If a robot's shoulder runs past its range at full speed, something must stop it before the arm hits a cable gland. One such piece stands at each end of the swing and may be sacrificed.

- Striker: a hardened 8 mm pin under the arm, 92 mm from the shoulder axis. It passes through the full height of the piece.
- Energy: 107 J from outer arm and payload; inner arm and motor may add up to 27 J. The pin may travel 11 mm after contact and bears at most 22 kN.
- The drive leaning on the stop at 73 N m must do no damage.
- Seat: flat top of an aluminium base, which can be drilled and tapped behind the striking point. The arm passes 7 mm above it.
- A plate with a straight edge lies alongside. The pin strikes at 56° to this edge and pushes the piece against it.
- Replacement from above with hand tools.
- 2,400 a year.

The energy needs a long, steady crush, so I use an eye of soft steel that flattens. Hot-rolled S235 deforms far without cracking. It is laser cut from 4.76 mm plate, then drilled.

The eye is 22 mm across with a 10.2 mm bore, which limits the crush to less than the 11 mm allowed. I estimate 9.5 mm, a mean of 107 / 0.0095 = 11 kN. The further 27 J may close the eye completely and overload the pin, so this needs a test.

The drive's peak gives only 73 / 0.092 = 790 N. The ring, with its 5.9 mm wall, starts to fold near 235 × 5.9² × 4.76 / 8.05 = 4,800 N, so leaning on it does no harm.

Two countersunk M6 hold the tail, with their heads below the passing arm. The tail narrows to 18 mm, and its straight flank must lie along the neighbouring plate. The pin strikes at 53° to the tail, so without the plate the nearer screw would bear 11 × sin 53° × 32.5 / 15 = 19 kN, and an M6 shears at about 12 kN. With the plate behind the eye, a blow of 22 kN puts 22 × sin 56° = 18 kN on the plate and 22 × cos 56° = 12 kN on the two screws together.

The part in CadQuery (millimetres):

```python
"""Stop buffer. The origin is the middle of the eye, on the seat; x runs along the tail."""

import math
import cadquery as cq

THICK = 4.76
CLEAR = {3: 3.4, 4: 4.5, 5: 5.5, 6: 6.6, 8: 9}  # ISO 273 medium
SINK = {3: 6.8, 4: 9.1, 5: 11.3, 6: 13.5}  # for ISO 10642 heads

# eye: bore and diameter
BORE = 10.2
D = 22

# tail: middle and radius
LONG = 37
TAIL = 9

# screws: size and places
SCREW = 6
SCREWS = (17.5, 32.5)


def outline():
    """The eye and tail arcs, joined by their tangents."""
    r = D / 2
    a = math.acos((r - TAIL) / LONG)
    eye_x, eye_y = r * math.cos(a), r * math.sin(a)
    tail_x, tail_y = LONG + TAIL * math.cos(a), TAIL * math.sin(a)
    return (
        cq.Workplane("XY")
        .moveTo(eye_x, eye_y)
        .threePointArc((-r, 0), (eye_x, -eye_y))
        .lineTo(tail_x, -tail_y)
        .threePointArc((LONG + TAIL, 0), (tail_x, tail_y))
        .close()
    )


result = (
    outline()
    .extrude(THICK)
    .faces(">Z")
    .workplane(origin=(0, 0, THICK))
    .hole(BORE)
    .pushPoints([(x, 0) for x in SCREWS])
    .cskHole(CLEAR[SCREW], SINK[SCREW], 90)
)
```
